In a robot's differential wrist, this shaft lies along the pitch axis and holds a second shaft square to it. Datum: where the two axes cross, z along the pitch axis.

- On each side, counting outward from z = 21.4: a 1 mm shim pack (6.1 bore, 8 outside), two gear bearings with 1 mm between them, another shim pack and a fork bearing, ending at 39.4. All bearings are 5 mm wide, with 6 mm bores and inner rings 8.2 mm outside.
- An M4 screw closes each end. It must seat on the shaft and not squeeze the bearings.
- The second shaft is a 9.02 mm press fit. Its 11.5 mm collar stops 5.3 mm from the pitch axis.
- At −z a sensor disc must turn with the shaft. Its socket is 6.05 mm across and 1.5 mm deep, with a flat 2.55 mm from the axis, on the collar's side, and 1 mm radii where the flat meets the round.
- The wrist carries 1.1 kg, 44.2 mm from the pitch axis.
- 500 a year.

The two axes must stay square, so the shaft is one piece with the crossing bore made in it. It is turned from 303 stainless, which needs no plating on its fits.

A boss 14 mm across and 24 mm long leaves 2.5 mm of metal on each side of the 9 mm bore at the shaft's axis, thinning to 0.07 mm at the flat. A flat 5.3 mm from the axis and 14 mm long gives the second shaft's collar its stop. Bore, flat and end flat are made in one set-up, so the disc is clocked to the wrist.

Outside the boss, an 8 mm body ends in shoulders at ±21.4 mm for the shims. The journals are ground to 5.99 mm, with undercuts, and slide through the bearings. The +z end stands at 39.42 mm, 0.02 mm beyond the last ring, so the M4 screw tightens on the shaft. The −z end is 1.5 mm longer, with a flat 2.5 mm from the axis to turn the disc. Left sharp, this flat's two edges along the shaft would overlap the socket's corner radii by 0.01 mm when the disc is centred. Two narrow cuts, 2.8 mm from the axis and turned 20° to each side of the flat, break them and leave 0.03 mm, as much as round the journal.

The part in CadQuery (millimetres):

```python
"""Cross shaft. The second shaft, the roll spindle, is pressed through its boss up to the flat; the flat on the -z end clocks the sensor disc. Both flats face +x."""

import math
import cadquery as cq

PITCH = {2: 0.4, 3: 0.5, 4: 0.7, 5: 0.8}
LEAD_IN = 0.3
SMALL_BORE, SMALL_WIDTH, SMALL_FLANGE_T = 6, 5, 1.1  # flanged ball bearing F686ZZ, 6 x 13 x 5
FLAT = 0.5  # depth of the end flat that turns the disc, from the 6 mm bearing bore
FORE_IN = 35.5
SLIP = 0.01
UNDERCUT, UNDERCUT_W = 0.15, 0.8  # room for the grinding wheel at a shoulder
HUB_FRONT = 23.5
CROSS_HALF, SHIM_T, SHIM_D = HUB_FRONT - SMALL_FLANGE_T, 1, 8  # packs of shims set the gears' mesh and end float
CENTRE_D, CENTRE_L, CENTRE_FLAT, END_TAP = 14, 24, 5.3, 7  # the cross shaft's boss, and the flat on which the spindle's collar stops
SPINDLE_D = 9
SPINDLE_COLLAR_D = 11.5
END_FLOAT = 0.02  # an end screw seats on its shaft, this far beyond the last ring, so that its force doesn't pass through the balls
CROSS_END = FORE_IN - SMALL_FLANGE_T + SMALL_WIDTH + END_FLOAT
DISC_SOCKET = 1.5
END_EDGE, EDGE_TURN = 2.8, 20  # cuts this far from the axis, turned this far to each side, break the end flat's edges: they clear the socket's corner radii


def turned(profile):
    """A round piece about z from its half section: (r, z)."""
    return cq.Workplane("XZ").polyline(profile).close().revolve(360, (0, 0), (0, 1))


def tapped_end(d, depth):
    """The room of a blind tapped hole that goes down from z = 0: its mouth, the thread, the drill's run-on and point."""
    core, drilled = (d - PITCH[d]) / 2, depth + 3 * PITCH[d]
    return turned([(0, 0), (d / 2, 0), (d / 2, -depth), (core, -depth), (core, -drilled), (0, -drilled - core * math.tan(math.radians(31)))])


def journal(d, shoulder, end):
    neck = d / 2 - UNDERCUT
    return [(neck, shoulder), (neck, shoulder + UNDERCUT_W), (d / 2, shoulder + UNDERCUT_W), (d / 2, end), (0, end)]


def cross_arm(end):
    """One of the shaft's two arms: from its body, a shoulder for the shims and the journal."""
    shoulder = CROSS_HALF - SHIM_T
    return [
        (CENTRE_D / 2, CENTRE_L / 2),
        (SHIM_D / 2, CENTRE_L / 2),
        (SHIM_D / 2, shoulder),
        *journal(SMALL_BORE - SLIP, shoulder, end),
    ]


DISC_END = CROSS_END + DISC_SOCKET
CENTRE_FLAT_L, END_FLAT = SPINDLE_COLLAR_D + 2.5, SMALL_BORE / 2 - FLAT

shaft = (
    turned([(r, -z) for r, z in reversed(cross_arm(DISC_END))] + cross_arm(CROSS_END))
    .faces("<Z or >Z").edges("%CIRCLE").chamfer(LEAD_IN)
    .edges(cq.selectors.RadiusNthSelector(-1)).chamfer(LEAD_IN)
)

tap = tapped_end(4, END_TAP)
shaft = shaft.cut(tap.translate((0, 0, CROSS_END)))
shaft = shaft.cut(tap.rotate((0, 0, 0), (1, 0, 0), 180).translate((0, 0, -DISC_END)))

shaft = shaft.cut(
    cq.Workplane("XY").box(CENTRE_D, CENTRE_D, CENTRE_FLAT_L).translate((CENTRE_FLAT + CENTRE_D / 2, 0, 0))
)
for reach, turn in ((END_FLAT, 0), (END_EDGE, EDGE_TURN), (END_EDGE, -EDGE_TURN)):
    shaft = shaft.cut(
        cq.Workplane("XY")
        .box(CENTRE_D, CENTRE_D, CENTRE_D, centered=(False, True, False))
        .translate((reach, 0, -CROSS_END + END_FLOAT - CENTRE_D))
        .rotate((0, 0, 0), (0, 0, 1), turn)
    )
shaft = shaft.cut(cq.Workplane("YZ").circle(SPINDLE_D / 2).extrude(CENTRE_D, both=True))

result = shaft
```
